A crosshead with 56 mm of stroke has to move a vacuum valve's gate by 218 mm. This lever multiplies the motion; at two a valve, that is 600 a year.

Take the fixed pivot as origin. The lever carries three 8 mm pins: at the pivot, at 185 mm along its axis for the gate's link, and at 50 mm, 24° above that axis, for the crosshead's roller. The pins must stay fast in the lever, because the neighbours turn on them.

Across the valve, measured from its middle plane, link and pivot bush are centred at 4.5 mm, the roller's rim reaches 7.9 mm, and the body's wall stands at 17 mm. Pin heads take 1.5 mm beyond the lever.

If the gate blocks at the full air pressure of 7 bar, the 80 mm piston gives each valve's two rollers 1.76 kN apiece. Near the shut end, the link pushes back along the lever with up to 2.93 kN.

Ultra-high vacuum, baked at 150 °C with the valve open, no grease.

Link and pivot both lie to one side of the lever, so the push along it also bends it sideways. That sets the thickness. At 6 mm the push acts 6.5 mm off centre: 2,930 × 6.5/(18 × 6²/6) = 176 MPa, plus 2,930/(18 × 6) = 27 MPa. Ordinary annealed 304 is sure of only about 205 MPa of yield at room temperature, so these 203 MPa would leave it no reserve if the gate blocks. The lever is therefore cut from 304 plate whose mill certificate shows a yield of at least 260 MPa, 28% above the stress. A 5 mm lever would reach 267 MPa.

The inner face stands 8 mm from the middle plane, 0.1 mm clear of the roller's rim. Outside, the pin heads keep 1.5 mm from the wall.

The outline is a solid triangle round the three pins, with 9 mm radii that leave 5 mm of metal round each hole. At the roller it is about 38 mm deep. There the crank load bends it in its own plane with 1,760 × 50/185 × 139 = 66 N·m, about 67 MPa beside the pin's hole.

It is laser cut from flat plate. The 8 mm holes are finished by machining, as a laser-cut hole would not grip a pressed pin evenly.

CAD program (FreeCAD, mm):

```python
"""Lever. The origin is on the pivot's axis, in the inner face, 8 mm from the valve's middle plane; z points outward."""

from math import cos, radians, sin
import FreeCAD as App
import Part
from FreeCAD import Vector

LEVER_L = 185
CRANK_L = 50
CRANK_ANGLE = 24
LEVER_R = 9
LEVER_T = 6  # 304 plate, certified yield at least 260 MPa
PIN_D = 8


def polar(length, angle, start=(0, 0)):
    return start[0] + length * cos(radians(angle)), start[1] + length * sin(radians(angle))


LEVER_HOLES = [(0, 0), (LEVER_L, 0), polar(CRANK_L, CRANK_ANGLE)]

points = [Vector(x, y, 0) for x, y in LEVER_HOLES]
triangle = Part.Face(Part.makePolygon(points + points[:1]))
profile = triangle.makeOffset2D(LEVER_R)
lever = profile.extrude(Vector(0, 0, LEVER_T))
for point in points:
    lever = lever.cut(Part.makeCylinder(PIN_D / 2, LEVER_T, point))

result = lever
Part.show(result)
```
